The lock of a bicycle battery sits in a hollow plastic block, and this piece closes the block's open face. Datum: the upper end of the pack's tube, on its axis; x toward the foot, z up. The pack's mating face leans 16°, its lower end toward the foot, and passes x −15.5 at z −1; keep 1 mm or more behind it.

A 5 x 8 mm steel bolt slides through along x at y 0, z −27. When someone hauls on the locked pack, it is pushed up with 300 N just outside the cover. Two rubber buffers, 9 mm across with barbed 4 mm stems, sit at y ±32, z −13.5 on seats at x −18.9, and take 20 N each. The block offers screw pillars for 2.9 mm screws at y ±28, z −26.5, ending at x −15. Its inner wall follows a boat-shaped hull, under a roof that falls 18° away from the foot and passes z −4.5 at x −18. Rain reaches it; 30,000 are needed yearly.

What matters here is the bolt: the cover is its front guide, so a plain lid with a hole would not do. I mould it in PC-ABS, with a straight pull, as a leaning plate, 2.3 mm thick along x, that stands 1.5 mm behind the pack's face.

Round the bolt a collar with 2 mm walls runs back to x −15.5. It guides the bolt over about 6 mm at mid-height instead of 2.3, with 0.4 mm of play. The two screws, level with the bolt, pass its load on to the block at roughly 170 N each.

The screw heads lie in wells 3.3 mm deep, so they stay behind the face. Two deeper wells, 9.6 mm across, hold the buffers, whose barbs snap through a 2 mm floor. The edge keeps 0.8 mm off the block's inner wall, and a little over 0.6 mm off its roof, so the cover drops in without fitting.

The model, in CadQuery:

```python
"""Lock cover."""

import cadquery as cq
from math import cos, pi, radians, sin, tan

DRAFT = 0.6
SLOPE = tan(radians(DRAFT))
CLEAR = 3.2
WELL = 6.2
STEP_X, STEP_Z, STEP_LEAN, SEAM_FALL = -15.5, -1, 16, 18
HULL = [(-72.5, 5, 24, 3), (-70.5, 10.5, 27.5, 3), (-67, 16.5, 31.5, 3), (-62, 23, 37, 3), (-55, 30.3, 42.3, 3), (-46, 36.5, 45.2, 2.75),
        (-36, 41.5, 46.9, 2.4), (-25, 45.2, 47.7, 2.15), (-13, 47.8, 48.1, 2.03), (0, 48.7, 48.5, 2), (15, 49.1, 49, 2), (31, 49.7, 49.5, 2)]
BLOCK_WALL = 2.3
SEAM_GAP = 0.4
BUFFER_D, BUFFER_L, BUFFER_STEM, BUFFER_SQUEEZE, BUFFER_Y, BUFFER_Z = 9, 8, 4, 1.2, 32, -13.5  # the two together press on the pack with 40 N
BUFFER_NOSE = BUFFER_D / 2
LOCK_Z = -27
BOLT_T = 5
BOLT_H = 8
BOLT_PLAY = 0.4
COLLAR_X = -15.5
PLATE_GAP, PLATE_SCREWS = 1.5, [(28, -26.5), (-28, -26.5)]


def step_x(z):
    """The pack's mating face, a leaning step, at a height."""
    return STEP_X + (STEP_Z - z) * tan(radians(STEP_LEAN))


def seam_z(x):
    """The sloping underside of the pack's nose, which lies over the block."""
    return STEP_Z - (STEP_X - x) * tan(radians(SEAM_FALL))


def post(d, start, end, y=0, z=0):
    """A boss or a cored hole along x: d across at start, and wider by the draft toward end."""
    length = end - start
    cone = cq.Solid.makeCone(d / 2, d / 2 + length * SLOPE, length, cq.Vector(start, y, z), cq.Vector(1, 0, 0))
    return cq.Workplane(obj=cone)


def drafted(width, height, start, end, y=0, z=0):
    """An oblong section that stands at start and widens by the draft toward end."""
    length = end - start
    growth = 2 * length * SLOPE
    return (
        cq.Workplane("YZ", origin=(start, y, z))
        .rect(width, height)
        .workplane(offset=length)
        .rect(width + growth, height + growth)
        .loft()
    )


def side_view(*corners, half_width=80):
    """An outline in x and z, drawn right across."""
    return cq.Workplane("XZ").polyline(corners).close().extrude(half_width, both=True)


def hull(inset=0):
    """The lock block's boat-shaped body, up to the pack's axis."""
    sections = []
    for x, half, depth, full in HULL:
        x += inset * (x / HULL[0][0] if x < 0 else x / HULL[-1][0])
        turns = [k * pi / 12 for k in range(13)]
        reach = [(abs(cos(t)) ** full + abs(sin(t)) ** full) ** (-1 / full) for t in turns]
        points = [cq.Vector(x, (half - inset) * r * cos(t), -(depth - inset) * r * sin(t)) for t, r in zip(turns, reach)]
        curve = cq.Edge.makeSpline(points, tangents=[cq.Vector(0, 0, -1), cq.Vector(0, 0, 1)], parameters=turns)
        sections.append(cq.Wire.assembleEdges([curve, cq.Edge.makeLine(points[-1], points[0])]))
    return cq.Workplane(obj=cq.Solid.makeLoft(sections))


def plate_x(z):
    """The back of the lock cover, which leans like the step."""
    return step_x(z) - PLATE_GAP - BLOCK_WALL


def plate_seat(z):
    """The lock cover's screws lie sunk below its face."""
    return plate_x(z) - 1


def buffer_seat():
    return step_x(BUFFER_Z) - (BUFFER_NOSE - BUFFER_SQUEEZE) / cos(radians(STEP_LEAN)) + BUFFER_NOSE - BUFFER_L


def bolt_guide():
    return drafted(BOLT_T + BOLT_PLAY, BOLT_H + BOLT_PLAY, COLLAR_X, 0, z=LOCK_Z)


def before_lock_cover():
    return side_view((plate_x(30) + BLOCK_WALL, 30), (plate_x(-80) + BLOCK_WALL, -80), (40, -80), (40, 30))


def plate_wells():
    """The floor, diameter, hole and place of each well in the lock cover: for its screws and for the buffers."""
    return [(plate_seat(z), WELL, CLEAR, y, z) for y, z in PLATE_SCREWS] + [(buffer_seat(), BUFFER_D + 0.6, BUFFER_STEM, side * BUFFER_Y, BUFFER_Z) for side in (1, -1)]


def make_lock_cover():
    top = seam_z(STEP_X - 4) - SEAM_GAP - BLOCK_WALL - 0.2
    cover = hull(BLOCK_WALL + 0.8).intersect(
        side_view((plate_x(top), top), (plate_x(top) + BLOCK_WALL, top), (plate_x(-50) + BLOCK_WALL, -50), (plate_x(-50), -50))
    )
    for floor, d, hole, y, z in plate_wells():
        cover = (
            cover.union(post(d + 2.6, floor - 2, 0, y, z).cut(before_lock_cover()))
            .cut(post(d, floor, 0, y, z))
            .cut(post(hole, floor - 2, 0, y, z))
        )
    collar = drafted(BOLT_T + 4.4, BOLT_H + 4.4, COLLAR_X, 0, z=LOCK_Z).cut(before_lock_cover())  # the collar carries the bolt when the pack is pulled
    return cover.union(collar).cut(bolt_guide())


result = make_lock_cover()
```
